- A forklift carries a 530 kg robot arm by four brackets on its base; this is the one on the left of each side.
- Datum: floor level and the upright midline of the base's side face.
- Fixing: two M12 threads, 48 and 86 left of the midline, 18 above the floor.
- Above them the base has a cast rest flush with the face, 80 to 98 from the midline and up to 88 high.
- From 128 left of the midline the base stands 20 further out, up to 30 high.
- Tine: up to 100 wide and 45 thick, running parallel to the side face, its middle 115 out from it.
- Load: 2.6 kN upward, if only two brackets carry.
- Must clear the floor. Gets knocked about, and hands touch it.
- 600 a year.

The tine needs a closed eye standing square to the base, and the base needs a flat foot. One 10 mm S235 plate, laser-cut and bent once with a 12 mm inner radius, gives both without a weld.

The eye is 110 × 58, which leaves the largest tine 5 mm at each side and 6.5 mm above and below. Above it stands a strip 17 high. Taken as a free beam with the load in the middle, it sees 2600 × 110 / 4 / 482 mm³ = 148 MPa, below the 235 MPa yield.

Lifting tips the bracket's top toward the base. The plate is therefore 95 high, so that it bears on the cast rest, and the screws sit low, where they pull: 2.6 × 115 / 70 = 4.3 kN, most of it on the M12 nearer the eye. The foot's free upper corner carries nothing and is cut off at a slope. The screw holes are drilled after bending, because one lies only 7 mm from the bend and would be pulled oval. The outer corners are rounded 10 mm for hands.

CAD program (CadQuery, mm):

```python
"""Left fork bracket. x = 0 is the midline, and left is -x; z = 0 is the bracket's underside, 5 above the floor; the base's side face lies at y = -208."""

import cadquery as cq

CLEARANCE = {3: 3.4, 4: 4.5, 5: 5.5, 6: 6.6, 8: 9, 10: 11, 12: 13.5, 16: 17.5}

FOOT_WAIST_Y = 208
BRACKET_X, BRACKET_Z, BRACKET_HIGH, BRACKET_THICK, BRACKET_BEND, BRACKET_REACH = 122, 5, 95, 10, 12, 400
BRACKET_HOLES, BRACKET_HOLE_Z = (48, 86), 18
BRACKET_EYE = (268, 378, 20, 78, 7)
BRACKET_TOE_X, BRACKET_TOE_HIGH, BRACKET_SLOPE_X, BRACKET_CORNER = 32, 28, 84, 10

x0, y0 = BRACKET_X - BRACKET_THICK, FOOT_WAIST_Y + BRACKET_THICK
bracket = (
    cq.Workplane("XY")
    .polyline([
        (-BRACKET_TOE_X, -FOOT_WAIST_Y),
        (-BRACKET_TOE_X, -y0),
        (-x0, -y0),
        (-x0, -BRACKET_REACH),
        (-BRACKET_X, -BRACKET_REACH),
        (-BRACKET_X, -FOOT_WAIST_Y),
    ])
    .close()
    .extrude(BRACKET_HIGH)
)
bracket = (
    bracket
    .edges(cq.selectors.NearestToPointSelector((-x0, -y0, BRACKET_HIGH / 2)))
    .fillet(BRACKET_BEND)
    .edges(cq.selectors.NearestToPointSelector((-BRACKET_X, -FOOT_WAIST_Y, BRACKET_HIGH / 2)))
    .fillet(BRACKET_BEND + BRACKET_THICK)
    .faces("<Y").edges("|X")
    .fillet(BRACKET_CORNER)
)

slope = (
    cq.Workplane("XZ")
    .workplane(offset=FOOT_WAIST_Y)
    .polyline([
        (-BRACKET_TOE_X, BRACKET_TOE_HIGH),
        (-BRACKET_SLOPE_X, BRACKET_HIGH),
        (-BRACKET_TOE_X, BRACKET_HIGH),
    ])
    .close()
    .extrude(BRACKET_THICK)
)
holes = (
    cq.Workplane("XZ")
    .workplane(offset=FOOT_WAIST_Y)
    .pushPoints([(-x, BRACKET_HOLE_Z - BRACKET_Z) for x in BRACKET_HOLES])
    .circle(CLEARANCE[12] / 2)
    .extrude(BRACKET_THICK)
)

near, far, low, high, r = BRACKET_EYE
eye = (
    cq.Workplane("YZ", origin=(-BRACKET_X, 0, 0))
    .center(-(near + far) / 2, (low + high) / 2)
    .rect(far - near, high - low)
    .extrude(BRACKET_THICK)
    .edges("|X")
    .fillet(r)
)

result = bracket.cut(slope).cut(holes).cut(eye)
```
